- Last gear of a drive wheel unit; it turns the wheel shaft.
- x runs along the wheel shaft. The pinion crosses it at 90 degrees at x = 65.
- Pinion: 7 teeth, outer module 3.35, spiral 30 degrees, face 21. This gear has 41 teeth; backlash is 0.1.
- Shaft: 34.97 pilot from x = 49 to 55.5, spline of 32 teeth, module 1, from x = 65 to 82. A shim on the bearing beside it ends at x = 49.5.
- A 44 mm washer and a nut clamp the gear from the far side; the shaft's thread relief begins at x = 82.
- Room: a bore of 139.5 round the teeth.
- 140 Nm steady, 365 for seconds, 665 in an emergency stop, in oil.
- The shop has no bevel generator or lapper. 2,000 a year.

At the middle of the face, radius 58.2, a stop puts 665 / 0.0582 = 11.4 kN on the teeth. That calls for a hard case on a tough core: 16MnCr5, forged, turned and broached. With no generator in the shop, the spiral teeth are ball milled, then case hardened and vibratory finished. Hardening distortion stays in, so the contact pattern has to be checked.

The gear is 137.4 across and clears the bore by 1 mm. More than 5 mm of metal stands behind the tooth roots at the rim, and the web is 10 thick.

A ground 35 mm pilot centres it and the spline only drives. In a stop the spline's flanks see about 45 MPa.

The 48 mm hub reaches to the shim at x = 49.5, so changing the shim moves the gear and sets backlash. On the back, a 47 mm recess takes the washer at x = 85, past the start of the thread relief, so the nut clamps the gear and not the shaft.

The part in build123d (millimetres):

```python
"""Crown gear, turned about z: the brief's x is z here, from the same origin."""

from math import acos, asin, atan, cos, hypot, log, pi, radians, sin, tan
from build123d import *

shaft_x = 65  # where the pinion's axis crosses the gear's
lead_in = 0.5
bearing_30208 = (40, 80, 19.75, 18, 16, 49, 69)
bearing_30207 = (35, 72, 18.25, 17, 15, 44, 62)
cage_room = 3
shim_t = 0.5  # nominal; the shim is chosen in assembly for backlash
bevel_module, bevel_teeth, crown_teeth, bevel_face, spiral, bevel_pressure, bevel_backlash = 3.35, 7, 41, 21, 30, 24, 0.1
bevel_form = {bevel_teeth: (1.9, 1.1, 0.75), crown_teeth: (pi - 1.9, 0.55, 1.35)}  # thickness, addendum, dedendum in modules
crowning = 0.015
tip_relief = 0.015
cone_distance = bevel_module * hypot(bevel_teeth, crown_teeth) / 2
heel = bevel_module * crown_teeth / 2
toe = heel - bevel_face
hub_back = 5
outer_cone_x = hub_back  # the cone's back face
outer_cup_x = outer_cone_x + bearing_30208[2]
inner_cup_x = outer_cup_x + 2 * cage_room
inner_cone_x = inner_cup_x + bearing_30207[2]
crown_spline = (1, 32, 0)
crown_spline_from = 65
crown_pilot_end = 55.5
crown_seat, crown_seat_d = 85, 47  # the washer's recess
crown_hub_d, crown_hub_x, crown_web_x, crown_back, crown_edge, crown_flat_r = 48, inner_cone_x + shim_t, 79, 89, 87, 58


def polar(radius, angle):
    return radius * cos(angle), radius * sin(angle)


def half_section(points, rounds=()):
    """The half section of a turned piece from (radius, z) corners; rounds: (radius, z, fillet radius)."""
    with BuildSketch(Plane.XZ) as section:
        Polygon(*points, align=None)
        for r, z, radius in rounds:
            fillet(section.vertices().sort_by_distance((r, z, 0))[0], radius)
    return section.sketch


def spline_bore_d(module, teeth, shift):
    return module * (teeth + 2 * shift - 1.6)


def spline_bore(module, teeth, shift):
    """The corners of a broached spline with straight flanks, to take the hobbed one."""
    middle_r, corners = module * (teeth / 2 + shift), []
    pressure = acos(cos(radians(20)) * module * teeth / 2 / middle_r)
    half = (pi / 2 + 2 * shift * tan(radians(20))) / teeth + tan(radians(20)) - radians(20) - tan(pressure) + pressure
    for k in range(teeth):
        for rise, side in ((-0.8, -1), (1.15, -1), (1.15, 1), (-0.8, 1)):
            radius = middle_r + rise * module
            corners.append(polar(radius, 2 * pi * k / teeth + side * asin((half * middle_r + 0.02 - rise * module * tan(pressure - half)) / radius)))
    return corners


def broached(spline, start, end):
    return Solid.extrude(Face(Wire.make_polygon([(x, y, start) for x, y in spline_bore(*spline)])), (0, 0, end - start))


def pitch_cone(teeth):
    return atan(teeth / (bevel_teeth + crown_teeth - teeth))


def cone_at(teeth, modules):
    """The cone that lies so many modules over the pitch cone at the heel."""
    return pitch_cone(teeth) + atan(modules * bevel_module / cone_distance)


def tip_cone(teeth):
    return cone_at(teeth, bevel_form[teeth][1])


def spiral_turn(teeth, distance):
    """How far a tooth has turned about its axis at that distance from the apex."""
    hand = 1 if teeth == bevel_teeth else -1
    return hand * tan(radians(spiral)) / sin(pitch_cone(teeth)) * log(distance / (cone_distance - bevel_face / 2))


def gap_profile(teeth):
    """One side of a tooth gap as (cone angle, turn from the gap's middle): the root fillet, then the flank."""
    thick, addendum, dedendum = bevel_form[teeth]
    pitch = pitch_cone(teeth)
    base = asin(sin(pitch) * cos(radians(bevel_pressure)))

    def half_gap(cone):
        involute = [acos(min(cos(a) / cos(base), 1)) / sin(base) - acos(min(tan(base) / tan(a), 1)) for a in (pitch, cone)]
        eased = tip_relief * (max(cone - pitch, 0) / (tip_cone(teeth) - pitch)) ** 2
        return (pi - thick + (bevel_backlash / 2 + 2 * eased) / bevel_module) / teeth - involute[0] + involute[1]

    low, high, root = max(base, cone_at(teeth, -1.1)), cone_at(teeth, addendum + 0.1), cone_at(teeth, -dedendum)
    fillet_side = [(low - (low - root) * cos(a), half_gap(low) * sin(a)) for a in (0, pi / 6, pi / 3)]
    return fillet_side, [(cone, half_gap(cone)) for cone in (low + (high - low) * (k / 6) ** 1.6 for k in range(7))]


def gap_widening(teeth, distance):
    """The pinion's teeth are crowned along their length."""
    return 1 + crowning * (teeth == bevel_teeth) * (2 * (distance - cone_distance) / bevel_face + 1) ** 2


def gap_point(teeth, distance, cone, turn):
    return Vector(*polar(distance * sin(cone), turn * gap_widening(teeth, distance) + spiral_turn(teeth, distance)), distance * cos(cone))


def gap_section(teeth, distance):
    """The gap's flat section at that distance from the apex."""
    middle = gap_point(teeth, distance, pitch_cone(teeth), 0)
    normal = Vector(0, 0, 1) if teeth == bevel_teeth else Vector(middle.X, middle.Y, 0).normalized()

    def on_plane(cone, turn):
        reach = distance
        for _ in range(8):
            reach *= middle.dot(normal) / gap_point(teeth, reach, cone, turn).dot(normal)
        return gap_point(teeth, reach, cone, turn)

    fillet_side, flank = gap_profile(teeth)
    left, right = ([on_plane(cone, side * turn) for cone, turn in fillet_side + flank] for side in (1, -1))
    over = [on_plane(cone_at(teeth, bevel_form[teeth][1] + 1), side * flank[-1][1]) for side in (1, -1)]
    root = Edge.make_spline(right[3:0:-1] + left[:4], parameters=list(range(7)))
    flanks = [Edge.make_spline(points, parameters=list(range(7))) for points in (left[3:], right[:2:-1])]
    return Wire([root, flanks[0], *Wire.make_polygon([left[-1], *over, right[-1]], close=False).edges(), flanks[1]])


def bevel_gaps(teeth, apex, first):
    start, end, count = toe - 3, heel + 2.5, 13 if teeth == bevel_teeth else 5
    gap = Solid.make_loft([gap_section(teeth, start * (end / start) ** (k / (count - 1))) for k in range(count)])
    return [Pos(0, 0, apex) * Rot(0, 0, first + 360 * k / teeth) * gap for k in range(teeth)]


def crown_gear_outline():
    """The toothed face and the back, each from the bore outward."""
    rise, pilot, minor = 1 / tan(tip_cone(crown_teeth)), bearing_30207[0] / 2, spline_bore_d(*crown_spline) / 2
    hub, step = crown_hub_d / 2, crown_spline_from - 2.5
    front = [(minor, step + pilot - minor), (pilot, step), (pilot, crown_hub_x + lead_in), (pilot + lead_in, crown_hub_x), (hub - lead_in, crown_hub_x), (hub, crown_hub_x + lead_in), (hub, crown_web_x - 11),
             (hub + 4, crown_web_x - 9), (hub + 7, crown_web_x), (toe - 3, crown_web_x), (toe, shaft_x + toe * rise), (heel, shaft_x + heel * rise)]
    recess = crown_seat_d / 2
    return front, [(minor, crown_seat), (recess - 1, crown_seat), (recess, crown_seat + 1), (recess, crown_back), (crown_flat_r, crown_back), (heel, crown_edge)]


front, back = crown_gear_outline()
with BuildPart() as gear:
    revolve(half_section(front + back[::-1]))
    add(bevel_gaps(crown_teeth, shaft_x, 180 / crown_teeth), mode=Mode.SUBTRACT)
    add(broached(crown_spline, crown_pilot_end, crown_back), mode=Mode.SUBTRACT)

result = gear.part
```
